Two of these go into every valve, so 6,000 a year. The washer passes a spring's force to the end of a hydraulic spool and centres it.

It lies in a round chamber of 46 mm, on the flat shoulder where a 32 mm bore enters; the bore's mouth is broken to 32.8 mm. The spool's end face is level with that shoulder when centred. From the face a 22 mm stem runs out through the washer, with a 0.8 mm radius at its root. The spring on the other side is 34 mm outside and 26 inside, and pushes with 190 N at rest. The spool lifts the washer 9 mm off the shoulder, against 410 N.

Up to 10 L/min of pilot oil enters at the chamber's inner corner and has to get past the washer in every position. The washer must stay central enough never to rub the stem. It runs in mineral oil.

A flat part with one hole, at 6,000 a year, is a stamping. Mild steel is enough, because the spring's mean diameter of 30 mm lies over the spool's end face and the force goes almost straight through. The washer is 3 mm thick and tumbled to take off the burrs.

The outline does two jobs. It is a hexagon, 41 mm across flats, with its corners cut to a 45.6 mm circle. The corners guide the washer in the 46 mm chamber with 0.2 mm of play a side. The six flats leave about 210 mm² for oil, so 10 L/min passes at under 1 m/s.

The 24 mm bore clears the stem by 1 mm all round, more than the washer can shift sideways. Only at the spool's face is it closer: the root radius is 23.6 mm across there, which leaves 0.2 mm a side, about what the washer can shift. The radius is all but flat at that point, so a touch does no harm, but the bore must not be made smaller. Oil also follows the spool through that gap when the spool moves away.

The model, in build123d:

```python
"""Centring washer."""

from build123d import *

WASHER_D, WASHER_AF, WASHER_BORE, WASHER_T = 45.6, 41, 24, 3  # its corners ride in the chamber, and pilot oil passes its flats


def turned(profile):
    """A solid of revolution about Z through (diameter, z) points."""
    with BuildPart() as part:
        with BuildSketch(Plane.XZ):
            Polygon(*[(d / 2, z) for d, z in profile], align=None)
        revolve(axis=Axis.Z)
    return part.part


def ring(outer, bore, length, z=0):
    return turned([(bore, z), (outer, z), (outer, z + length), (bore, z + length)])


def hexagon_bar(across_flats, length):
    with BuildPart() as bar:
        with BuildSketch():
            RegularPolygon(across_flats / 2, 6, major_radius=False)
        extrude(amount=length, both=True)
    return bar.part


with BuildPart() as washer:
    add(ring(WASHER_D, WASHER_BORE, WASHER_T))
    add(hexagon_bar(WASHER_AF, WASHER_T), mode=Mode.INTERSECT)

result = washer.part
```
